Inside a toy's gearbox this piece centres the motor and carries the inner ends of two 2 mm pins; 100,000 a year. Taking z = 0 at the motor's front face and x = 0 on the output axis, the motor's 6.1 mm boss is at x = 20 and 1.6 mm high, a fixed pin at x = 10 ends at z = 1.0 under a gear 15.65 mm across that starts at z = 2.3, and a greased pin turning at 185 rpm at x = 0 ends at z = 1.6 under a gear that starts at z = 5.7, with side loads of 15 and 25 N. The case's room is about 47 x 18 mm at its floor, with a 0.8 mm radius where the walls meet the floor and a screw lug at each end, and the cover's ceiling at z = 17.6 has four round seats, 2.7 mm across and 1 mm deep, at (-7.6, ±6.8) and (22, ±6.4).

A 1.6 mm plate matches the motor boss's height, and a 6.2 mm hole centres it. The fixed pin stands in a seat 1.15 mm deep. It can't go much deeper, since the motor lies beneath; 15 N presses there with 15/(2 x 1.15) = 6.5 MPa. The turning pin has a 2.1 mm bore in a taller boss and bears over 3.95 mm, at about 3 MPa. That boss is only 4 mm across at its tip, since the fixed pin's gear passes it at 0.12 mm. Both bosses end 0.15 mm below their gears.

Four pillars, 17 mm tall, reach the bottom of the cover's seats. They centre the cover, and the cover holds the plate down. They taper from 3.2 to 2.6 mm for draft.

The piece is moulded in ABS, with bosses and pillars in the core. Its outline follows the room and the lugs, which locate it. The lower edge is chamfered 0.7 mm to clear the case's round corner. One long edge stands back a further 0.6 mm, which leaves room for the gate's stub.

The model, in CadQuery:

```python
"""Bearing plate. Centres the motor's boss, holds the fixed, long pin, and is the bearing of the turning, short pin.
The motor's front face lies at z = -7.6 here, and the output axis at x = 0."""

import math
import cadquery as cq

END_PLAY = 0.2  # at each face that turns or slides past another
LEAD_IN = 0.3
DRAFT = 1
GATE_ROOM = 0.6  # between a gate and the next piece, for a vestige of 0.5
CASE_H, CASE_FRONT, CASE_REAR = 22, -15, 36
CASE_INNER, CASE_SEAM, CASE_OUTER = -9, 4.5, 12
CASE_WALL, CASE_FLOOR, COVER_ROOF = 1.6, 1.4, 2
ROOM_R, PLATE_CHAMFER = 1.6, 0.7  # the corners of the case's room along z, and the bearing plate's lower edge
CASE_SCREWS = [(-11.2, 0), (33.2, 0)]
MOTOR_BOSS = 6.1
MOTOR_BOSS_H = 1.6
MOTOR_PLAY = 0.1
CENTRES = 10
GEAR_STEP = 3.4
GEAR_PLAY = 0.15  # at each thrust face; end float closes the 0.8 between two wheels by 0.6 at most
GEAR_PIN = 2
GEAR_BORE = 2.1
PIN_BOSS = 4.4
BEARING_BOSS = 4
PILLAR, PILLAR_SEAT, PILLARS = 3.2, 1, [(x, s * y) for x, y in ((-7.6, 6.8), (22, 6.4)) for s in (1, -1)]
MOTOR_X = 2 * CENTRES
MOTOR_Z = CASE_INNER + CASE_FLOOR
PLATE_TOP = MOTOR_Z + MOTOR_BOSS_H
PIN_Z = MOTOR_Z + 1
GEAR_Z = [PLATE_TOP + 0.7 + k * GEAR_STEP for k in range(2)]
SHORT_PIN_Z = PIN_Z + 0.6
COVER_CEILING = CASE_OUTER - COVER_ROOF
SCREW_BOSS = 4.6


def drafted(height):
    """How far a wall of that height leans."""
    return height * math.tan(math.radians(DRAFT))


def turned(points):
    """A profile of (radius, z) points, revolved about the z axis."""
    return cq.Workplane("XZ").polyline(points).close().revolve(360, (0, 0, 0), (0, 1, 0))


def bore(d, length):
    """A through hole about its middle, with a lead-in at both mouths."""
    r, h = d / 2, length / 2
    return turned([(0, -h), (r + LEAD_IN, -h), (r, LEAD_IN - h), (r, h - LEAD_IN), (r + LEAD_IN, h), (0, h)])


def post(d, z0, z1):
    """A round boss that is d across at its tip z1 and thickens toward its root z0."""
    return turned([(0, z0), (d / 2 + drafted(abs(z1 - z0)), z0), (d / 2, z1), (0, z1)])


def gear_room(z, play=0):
    """The case's room at height z: square in front, round behind, with a bay around each screw boss."""
    front = CASE_FRONT + CASE_WALL + play
    rear = CASE_REAR - CASE_H / 2  # the centre of the round end
    r = CASE_H / 2 - CASE_WALL - play
    lug = SCREW_BOSS / 2 + play
    (x0, _), (x1, _) = CASE_SCREWS
    tip = rear + math.sqrt(r**2 - lug**2)
    diagonal = r * math.sqrt(0.5)
    return (
        cq.Workplane("XY", origin=(0, 0, z))
        .moveTo(front, lug)
        .lineTo(front, r)
        .lineTo(rear, r)
        .threePointArc((rear + diagonal, diagonal), (tip, lug))
        .lineTo(x1, lug)
        .threePointArc((x1 - lug, 0), (x1, -lug))
        .lineTo(tip, -lug)
        .threePointArc((rear + diagonal, -diagonal), (rear, -r))
        .lineTo(front, -r)
        .lineTo(front, -lug)
        .lineTo(x0, -lug)
        .threePointArc((x0 + lug, 0), (x0, lug))
        .close()
        .offset2D(play - ROOM_R)
        .offset2D(ROOM_R - play)
    )


top = COVER_CEILING + PILLAR_SEAT
part = (
    gear_room(MOTOR_Z, drafted(CASE_SEAM - MOTOR_Z) + END_PLAY / 2)
    .extrude(MOTOR_BOSS_H)
    .faces("<Z")
    .edges()
    .chamfer(PLATE_CHAMFER)  # clears the case's round corner
)

gate_edge = part.val().BoundingBox().ymax - GATE_ROOM  # stands back from the case's wall; the screw lugs locate the plate
part = part.cut(
    cq.Workplane("XZ", origin=(0, gate_edge, 0)).rect(4 * CASE_REAR, 4 * CASE_REAR).extrude(-2 * GATE_ROOM)
)

part = part.cut(bore(MOTOR_BOSS + MOTOR_PLAY, MOTOR_BOSS_H).translate((MOTOR_X, 0, MOTOR_Z + MOTOR_BOSS_H / 2)))

for x, gear, boss, d, floor in (
    (CENTRES, GEAR_Z[0], PIN_BOSS, GEAR_PIN, PIN_Z),
    (0, GEAR_Z[1], BEARING_BOSS, GEAR_BORE, SHORT_PIN_Z - END_PLAY),
):
    part = part.union(post(boss, PLATE_TOP, gear - GEAR_PLAY).translate((x, 0, 0)))
    part = part.cut(cq.Workplane("XY", origin=(x, 0, floor)).circle(d / 2).extrude(gear - floor))

pillar = post(PILLAR - 2 * drafted(top - PLATE_TOP), PLATE_TOP, top)
for x, y in PILLARS:
    part = part.union(pillar.translate((x, y, 0)))
part = part.faces(">Z").edges().chamfer(LEAD_IN)

result = part
```
